In the control cabinet of a generator set, a 630 A breaker and its copper bars have to stand 133.5 mm in front of the sheet-steel back wall, which has holes for M8 bolts 222 mm to each side of the breaker's centre, 70 mm above and below it. From that centre, on the breaker's back, its M6 threads lie 22.5 mm to each side, 70 mm up and down; a bar support needs M6 bolts 72 mm to each side, 137 mm down; seen from the front, two insulators of the neutral bar (M8) sit 105 mm to the left, 70 mm up and down, and two brass pillars of the earth bar (M8) 150 mm to the left, 20 and 70 mm down. Breaker and bars weigh 12 kg, centred 50 mm in front, a hand works the toggle 135 mm in front with 100 N, and the cabinet's shell is earthed through this part, of which we need 150 a year.

A hat section bridges the gap: a 400 mm wide plate for the devices, two legs 133.5 mm deep, and 42 mm feet turned outward, where the wall bolts can be reached beside the plate. The legs stand on edge to the weight and to the pull on the toggle, so 2 mm sheet is stiff enough.

Weight and hand together tip it with 118 × 0.184 + 100 × 0.27 = 49 N m. The wall bolts are 140 mm apart in height, so each of the two upper ones pulls with 49 / 0.14 / 2 = 175 N.

The plate reaches 148 mm down, 11 mm past the screws of the bar support. All devices share it, so their positions come from one laser cut.

I use galvanised DX51D and leave it unpainted. The earth bar's pillars then touch bare zinc, and so does the cabinet wall, whose paint has to be masked under the feet. The bracket itself is the earth path. Inside the cabinet, zinc protects it well enough.

The part in build123d (millimetres):

```python
"""Breaker bracket. The origin is the breaker's centre, on its back; seen from the front, x points left, y up and z away, to the wall."""

import math
from build123d import *

SHEET = 1.5
BEND_R = 4
CABINET_D = 250
BREAKER_BACK = 115
NEUTRAL_X = 105
EARTH_BAR_X = 150
BREAKER_SCREWS = [(x, y) for x in (-22.5, 22.5) for y in (-70, 70)]
HAT_W = 400
HAT_T = 2
HAT_BOLT_X = 222
HAT_BOLTS_Y = (-70, 70)
EARTH_PILLARS_Y = (-70, -20)
BAR_CLAMP_BOLT_X = 72
LOAD_SUPPORT_Y = -137
Z = Vector(0, 0, 1)
CUT = Mode.SUBTRACT
ON_BASE = (Align.CENTER, Align.CENTER, Align.MIN)
BOTH = (-1, 1)


def boss(d, starts, way, length, mode=Mode.ADD):
    """Cylinders that stand on the points."""
    with Locations(*[Plane(Vector(p), z_dir=way) for p in starts]):
        Cylinder(d / 2, length, align=ON_BASE, mode=mode)


def drill(d, starts, way, depth):
    boss(d, starts, way, depth, CUT)


def pierce(d, points, way=Z, reach=7):
    """Holes through the sheet that lies at the points."""
    drill(d, [Vector(p) - way * reach for p in points], way, 2 * reach)


def plate(corners, t, z=0, radius=0, mode=Mode.ADD):
    """A flat plate with this outline."""
    with BuildSketch(Plane.XY.offset(z)) as outline:
        Polygon(*corners, align=None)
        if radius:
            fillet(outline.vertices(), radius)
    extrude(outline.sketch, t, dir=Z, mode=mode)


def oblong(x0, x1, y0, y1):
    """Corners whose sides are bottom, right, top and left, in this order."""
    return [(x0, y0), (x1, y0), (x1, y1), (x0, y1)]


def flange(edge, span, flat, angle, t, r):
    """A bend and its flat leg. The edge's x points out of the sheet, y through it, z along it. Gives the leg's far edge."""
    hinge = Axis(edge.origin + edge.y_dir * (t + r if angle > 0 else -r), edge.z_dir * math.copysign(1, angle))
    with BuildSketch(Plane(edge.origin, edge.y_dir, edge.x_dir)) as root:
        Polygon(*oblong(0, t, *sorted(span)), align=None)
    revolve(root.sketch, hinge, abs(angle))
    about = Axis((0, 0, 0), hinge.direction)
    way = edge.x_dir.rotate(about, abs(angle))
    extrude(root.sketch.rotate(hinge, abs(angle)), flat, dir=way)
    return Plane(hinge.position + (edge.origin - hinge.position).rotate(about, abs(angle)) + way * flat, way, edge.z_dir)


def pan(corners, depths, lips=None, t=SHEET, r=BEND_R, spans=None):
    """A sheet with these outside corners, counter-clockwise, and a flange of the given depth on each side (0: none).

    lips: {side: (width, ends)} folds that flange again, over the sheet or, with a negative width, away from it.
    spans: {side: ends} shortens a flange. ends are two points on that side, or None for all of it.
    """
    lips, spans = lips or {}, spans or {}
    corners = [Vector(c) for c in corners]
    outs = [(b - a).normalized().cross(Z) for a, b in zip(corners, corners[1:] + corners[:1])]
    backs = [(r + t) * bool(depth) for depth in depths]
    flat = []
    for k, corner in enumerate(corners):
        m, n = outs[k - 1], outs[k]
        flat.append(corner - (n.cross(Z) * backs[k - 1] - m.cross(Z) * backs[k]) / m.cross(n).Z)
    plate([(p.X, p.Y) for p in flat], t)
    for k, depth in enumerate(depths):
        if not depth:
            continue
        edge = Plane(flat[k], outs[k], outs[k].cross(Z))
        whole = spans.get(k, (flat[k], flat[(k + 1) % len(flat)]))
        along = lambda ends: [(Vector(p) - flat[k]).dot(edge.z_dir) for p in ends or whole]
        rim = flange(edge, along(None), depth - (r + t) * (1 + (k in lips)), 90, t, r)
        if k in lips:
            width, ends = lips[k]
            flange(rim, along(ends), width - r - t if width > 0 else -width - r, math.copysign(90, width), t, r)


def hat(low, high, deep):
    pan(oblong(-HAT_W / 2, HAT_W / 2, low, high), (0, deep, 0, deep), {1: (-42, None), 3: (-42, None)}, HAT_T)
    pierce(9, [(side * HAT_BOLT_X, y, deep) for side in BOTH for y in HAT_BOLTS_Y])


NEUTRAL_SEATS, EARTH_SEATS = [(NEUTRAL_X, y) for y in HAT_BOLTS_Y], [(EARTH_BAR_X, y) for y in EARTH_PILLARS_Y]
BAR_CLAMP_BOLTS = [(side * BAR_CLAMP_BOLT_X, 0) for side in BOTH]

with BuildPart() as part:
    hat(LOAD_SUPPORT_Y - 11, 100, CABINET_D - SHEET - BREAKER_BACK)
    pierce(6.6, BREAKER_SCREWS + [(x, LOAD_SUPPORT_Y) for x, _ in BAR_CLAMP_BOLTS])
    pierce(9, NEUTRAL_SEATS + EARTH_SEATS)

result = part.part
```
